By turning this spindle, a fitter sets where a 60 kN press closes, at least 1 mm each way in steps of 0.1 mm or finer. Measured from its tool-side face, a tool shank (20 mm stem, 22 mm long, under a 32 mm collar) enters and is held by an M6 screw at 12 mm, and the ram's nose starts at 63 mm with an M24 x 1.5 thread 44 mm deep, followed by a 22.5 mm bore to 126 mm depth, where an M6 screw clamps the spindle 107 mm behind the ram's nose. One spindle in two carries a pressed-on scale ring with a 33.95 mm JS7 bore, 15 mm wide, next to the ram; a stalled press reaches 75 kN, and twenty spindles are needed a year.

One turn moves the tool 1.5 mm, so 30 divisions give 0.05 mm each. They are small vee grooves in the rim of the tool-side face.

The full force runs through the spindle. Its thinnest section is the 21.7 mm relief before the thread: 60,000 / 370 = 162 MPa, or 203 MPa at a stall. Turned 42CrMo4 carries that well. About 36 mm of thread is engaged.

The 34 mm nose seats the shank's collar and the scale ring. Turned to js7, it is 0.025 to 0.075 mm larger than the ring's bore, which holds the ring. It ends 60 mm from the face, which leaves about 3 mm to the ram, so a full turn inward is free.

Behind the thread a 22 mm stem runs on to 182 mm. The clamp screw bears on it at 170 mm and never touches the thread.

A 6 mm cross hole for a tommy bar sits at 36 mm, in solid metal behind the tool bore. The nose and bore are turned first, then stem and thread on the centre.

The part in CadQuery (millimetres):

```python
"""Fine adjuster."""

import math
import cadquery as cq

TOOL_BORE = 20
ADJUSTER_D, ADJUSTER_NOSE_L = 34, 60
ADJUSTER_THREAD = 24
ADJUSTER_THREAD_L = 40
ADJUSTER_RELIEF = 3
ADJUSTER_RELIEF_D = 21.7
ADJUSTER_STEM_D = 22
ADJUSTER_L = 182
TOOL_BORE_L, SHANK_SCREW_Y, TOMMY_D, TOMMY_Y = 25, 12, 6, 35
DIVISIONS, TICK_DEPTH, TICK_L = 30, 0.4, 3
LEAD_IN = 0.5
DRILL_POINT = 140
SHANK_SCREW_D = 6
PILOT_D, PILOT_L = TOOL_BORE - 0.25, TOOL_BORE_L + 1.5


def turned(section):
    """A solid of revolution about z from its half section (radius, z)."""
    return cq.Workplane("XZ").polyline(section).close().revolve(360, (0, 0, 0), (0, 1, 0))


THREAD_END = ADJUSTER_NOSE_L + ADJUSTER_THREAD_L
ADJUSTER_SECTION = [(ADJUSTER_D / 2, 0), (ADJUSTER_D / 2, ADJUSTER_NOSE_L - 1), (ADJUSTER_D / 2 - 1, ADJUSTER_NOSE_L), (ADJUSTER_RELIEF_D / 2, ADJUSTER_NOSE_L),
                    (ADJUSTER_RELIEF_D / 2, ADJUSTER_NOSE_L + ADJUSTER_RELIEF), (ADJUSTER_THREAD / 2, ADJUSTER_NOSE_L + ADJUSTER_RELIEF),
                    (ADJUSTER_THREAD / 2, THREAD_END - 1), (ADJUSTER_STEM_D / 2, THREAD_END), (ADJUSTER_STEM_D / 2, ADJUSTER_L - 1), (ADJUSTER_STEM_D / 2 - 1, ADJUSTER_L)]

tool_bore = turned([
    (0, 0), (TOOL_BORE / 2 + LEAD_IN, 0), (TOOL_BORE / 2, LEAD_IN), (TOOL_BORE / 2, TOOL_BORE_L),
    (PILOT_D / 2, TOOL_BORE_L), (PILOT_D / 2, PILOT_L),
    (0, PILOT_L + PILOT_D / 2 / math.tan(math.radians(DRILL_POINT / 2)))])

shank_screw = (
    cq.Workplane("XZ", origin=(0, -ADJUSTER_D / 2, SHANK_SCREW_Y))
    .circle(SHANK_SCREW_D / 2)
    .extrude(-((ADJUSTER_D - TOOL_BORE) / 2 + 1))
)

tommy_bar = (
    cq.Workplane("YZ", origin=(0, 0, TOMMY_Y + 1))
    .circle(TOMMY_D / 2)
    .extrude(ADJUSTER_D / 2, both=True)
)

# The divisions, as vee grooves in the rim of the face z = 0.
tick = (
    cq.Workplane("YZ", origin=(ADJUSTER_D / 2 - TICK_L, 0, 0))
    .polyline([(-TICK_DEPTH, 0), (TICK_DEPTH, 0), (0, TICK_DEPTH)])
    .close()
    .extrude(TICK_L + 0.2)
    .val()
)
ticks = (
    cq.Workplane("XY")
    .polarArray(0, 0, 360, DIVISIONS)
    .eachpoint(lambda loc: tick.moved(loc))
)

adjuster = (
    turned([(0, 0), *ADJUSTER_SECTION, (0, ADJUSTER_L)])
    .cut(tool_bore)
    .cut(shank_screw)
    .cut(tommy_bar)
    .cut(ticks)
)

result = adjuster
```
